- Visible upper body of an indoor pan-tilt camera; it carries the turning head. Heights are from the table, radii from the pan axis, angles with 90° at the back.
- Head: 72 mm ball centred at 86.6, visible gap 1 mm at most. Its window comes down to 62.6 and must stay uncovered.
- Pan bush: 32.6 mm flange resting at 46.3; body 28.2 mm, tapering to 28.0 at 42.7; key 2 mm wide at 270°.
- Retainer turning below: 41.6 mm disc, top at 42.4, with a stop lug 4.5° wide and 1.6 high at radii 16.2 to 20.5. Travel 350°.
- Motor frame: three pillars at radius 25, at 150°, 240° and 330°, meeting the shell at 51. Each has a socket 4.6 mm wide and 1.2 mm deep for a boss, and a 2 x 6 mm thread-forming screw from below through its 1.6 mm floor.
- Bottom cup: 79.6 mm across at 16.5; lip of 38.5 radius standing 2 mm up, notched at 90°.
- Loads: 50 N down through the bush; 1.5 N·m at the stop.
- 100,000 a year.

The shell is seen from all sides and has to leave its mould cleanly, so it is white ABS, injection moulded, with its widest line at the parting. The flank leans 1.5° there and 35° at the neck. The cavity forms flank, bowl, well and the bush's bore with its key slot from above; the core forms everything else inside.

The bowl has a 36.7 mm radius, which leaves 0.7 mm round the ball. Its rim ends at 60.5, 2.1 mm below the window's lowest point.

The wall is 1.8 mm. Under the well a sleeve 3.6 mm deep holds the bush, with a slot for its key.

The stop rib is 5.5° wide: with the 4.5° lug and 350° of travel that makes a full turn. It is low and long. 1.5 N·m at 18.35 mm is 82 N, acting 1.05 mm from a root about 2.1 mm thick, so some 22 MPa in bending. It stands 1.6 mm high and clears the retainer by 0.5 mm.

A rib at the back enters the cup's notch, so the cup fits one way only.

CAD program (build123d, mm):

```python
"""Base shell."""

import math
from build123d import *

HEIGHT = 122.6
BASE_R = 39.8
BALL_R = 36
BALL_Z = HEIGHT - BALL_R  # where the two axes cross
NECK_GAP = 0.7
SEAM_Z = 16.5  # the cup meets the shell at the widest line
NECK_R, NECK_Z = 26.7, 60.5
FLANK = [(BASE_R, SEAM_Z), (38.2, 32), (35.2, 43.5), (31.1, 53.2), (NECK_R, NECK_Z)]
FLANK_LEAN = (1.5, 35)  # from upright, at the seam and at the neck
WALL = 1.8
DRAFT = 0.75  # ribs and seats; round posts take one degree
SLOPE, POST_SLOPE = math.tan(math.radians(DRAFT)), math.tan(math.radians(1))
LIP_H = 2
LIP_T = 1
FIT = 0.1
LEAD_IN, ROOT_R = 0.3, 0.4
RUN = 0.25  # play of the bush's key in its slot
SCREW_L = 6
PILOT_D = 1.6
BOSS_D = 4.4
WELL_R, DECK_Z, SLEEVE_Z, SLEEVE_R = 19, 46.3, 42.7, 15.5
JOURNAL_D, BUSH_T = 26, 1.1
BUSH_R = JOURNAL_D / 2 + BUSH_T
KEY_W, KEY_H, KEY_L = 2, 0.7, 0.9
RETAINER_Z = SLEEVE_Z - 0.3  # its upper face
STOP_R, STOP_GAP, STOP_FLANK = 20.5, 0.5, 10
STOP_ROOM = DECK_Z - WALL - RETAINER_Z
RIB_ANGLE = 5.5  # the shell's stop and the retainer's share what the travel leaves of a turn
FRAME_SCREW_R, FRAME_SEAT_Z, FRAME_SCREW_ANGLES = 25, 51, (150, 240, 330)  # uneven, so that the frame fits one way only
SEAM_PLAY = 0.3
CUP_LIP_R = BASE_R - LIP_T - SEAM_PLAY
DOWN = (Align.CENTER, Align.CENTER, Align.MAX)


def polar(r, angle):
    return r * math.cos(math.radians(angle)), r * math.sin(math.radians(angle))


def lift(points, z):
    return [(x, y, z) for x, y in points]


FRAME_SCREWS = [polar(FRAME_SCREW_R, a) for a in FRAME_SCREW_ANGLES]


def section(*points):
    """Half a section of a round body, as (radius, z)."""
    with BuildSketch(Plane.XZ) as half:
        with BuildLine():
            Polyline(*points, close=True)
        make_face()
    return half.sketch


def post(d, length, slope=POST_SLOPE):
    """A drafted post, d across at its tip on z = 0, with its root at z = length."""
    with BuildPart() as body:
        revolve(section((0, 0), (d / 2, 0), (d / 2 + abs(length) * slope, length), (0, length)), Axis.Z)
    return body.part


def pilot(depth, d=PILOT_D):
    """The hole for a thread-forming screw, with its lead-in on z = 0."""
    mouth = math.copysign(LEAD_IN, depth)
    with BuildPart() as hole:
        revolve(section((0, 0), (d / 2 + LEAD_IN, 0), (d / 2, mouth), (d / 2 - abs(depth) * SLOPE, depth), (0, depth)), Axis.Z)
    return hole.part


def rib(x0, x1, y0, y1, tip, root):
    """A drafted rib, of these sizes at its tip."""
    grow = 2 * abs(root - tip) * SLOPE
    with BuildPart() as body:
        with BuildSketch(Plane.XY.offset(root)):
            with Locations(((x0 + x1) / 2, (y0 + y1) / 2)):
                Rectangle(abs(x1 - x0) + grow, abs(y1 - y0) + grow)
        extrude(amount=tip - root, taper=DRAFT)
    return body.part


def roots(part, z):
    """The inside corners on that level."""
    return [edge for edge in part.edges() if all(abs((edge @ t).Z - z) < 0.01 for t in (0, 0.3, 1)) and edge.is_interior]


def tooth(inner, middle, angle, sense):
    """A pan stop, rooted on z = 0 and pointing up or down: low and long, and that many degrees wide at half its overlap."""
    a, b = middle - angle / 2, middle + angle / 2
    with BuildPart() as stop:
        with BuildSketch():
            Polygon(polar(inner, a), polar(STOP_R, a), polar(STOP_R, b), polar(inner, b), align=None)
            offset(amount=STOP_ROOM / 2 * math.tan(math.radians(STOP_FLANK)), kind=Kind.INTERSECTION)
        extrude(amount=sense * (STOP_ROOM - STOP_GAP), taper=STOP_FLANK)
    return stop.part


def base_skin(inset=0):
    """The body inside the shell's flank and under its bowl, so far in from the outside."""
    flank = [(r - inset / math.cos(math.radians(lean)), z) for (r, z), lean in zip(FLANK, (FLANK_LEAN[0], 11, 19, 27, FLANK_LEAN[1]))]
    with BuildPart() as skin:
        with BuildSketch(Plane.XZ):
            with BuildLine():
                Spline(*flank, tangents=[polar(1, 90 + lean) for lean in FLANK_LEAN])
                Polyline(flank[-1], (0, NECK_Z), (0, SEAM_Z), flank[0])
            make_face()
            with Locations((0, BALL_Z)):
                Circle(BALL_R + NECK_GAP + inset, mode=Mode.SUBTRACT)
            with Locations((0, DECK_Z - inset)):  # the well, on whose floor the bush's flange rests
                Polygon((0, 0), (WELL_R + inset, 0), (WELL_R + inset + 0.4, 15), (0, 15), align=None, mode=Mode.SUBTRACT)
        revolve(axis=Axis.Z)
    return skin.part


with BuildPart() as fittings:
    with Locations(*lift(FRAME_SCREWS, FRAME_SEAT_Z)):
        add(post(BOSS_D, NECK_Z - FRAME_SEAT_Z))
    add(base_skin(WALL / 2), mode=Mode.INTERSECT)
with BuildPart() as key:  # it enters a notch in the cup's lip
    add(rib(-LIP_T / 2, LIP_T / 2, CUP_LIP_R - LIP_T - 0.5, BASE_R, SEAM_Z + 0.2, FLANK[1][1]))
    add(base_skin(WALL / 3), mode=Mode.INTERSECT)
with BuildPart() as shell:
    add(base_skin())
    fillet(shell.edges().group_by(Axis.Z)[-1], 0.4)
    add(base_skin(WALL), mode=Mode.SUBTRACT)
    fillet(roots(shell.part, DECK_Z), ROOT_R)
    add(fittings.part)
    revolve(section((0, SLEEVE_Z), (SLEEVE_R, SLEEVE_Z), (SLEEVE_R + FIT, DECK_Z - 1), (0, DECK_Z - 1)), Axis.Z)  # sleeve for the bush
    with Locations((0, 0, DECK_Z - WALL)):
        add(tooth(SLEEVE_R - 0.3, 90, RIB_ANGLE, -1))
    revolve(section((0, SLEEVE_Z), (BUSH_R + FIT, SLEEVE_Z), (BUSH_R + 1.5 * FIT, DECK_Z - LEAD_IN), (BUSH_R + 1.5 * FIT + LEAD_IN, DECK_Z), (0, DECK_Z)), Axis.Z, mode=Mode.SUBTRACT)
    with Locations((0, -BUSH_R, DECK_Z)):
        Box(KEY_W + RUN, 2 * KEY_H + RUN, KEY_L + FIT, align=DOWN, mode=Mode.SUBTRACT)
    revolve(section((0, SEAM_Z), (BASE_R - LIP_T, SEAM_Z), (BASE_R - LIP_T - FIT / 2, SEAM_Z + LIP_H + 0.2), (0, SEAM_Z + LIP_H + 0.2)), Axis.Z, mode=Mode.SUBTRACT)
    add(key.part)
    with Locations(*lift(FRAME_SCREWS, FRAME_SEAT_Z)):
        add(pilot(SCREW_L - 1), mode=Mode.SUBTRACT)

result = shell.part
```
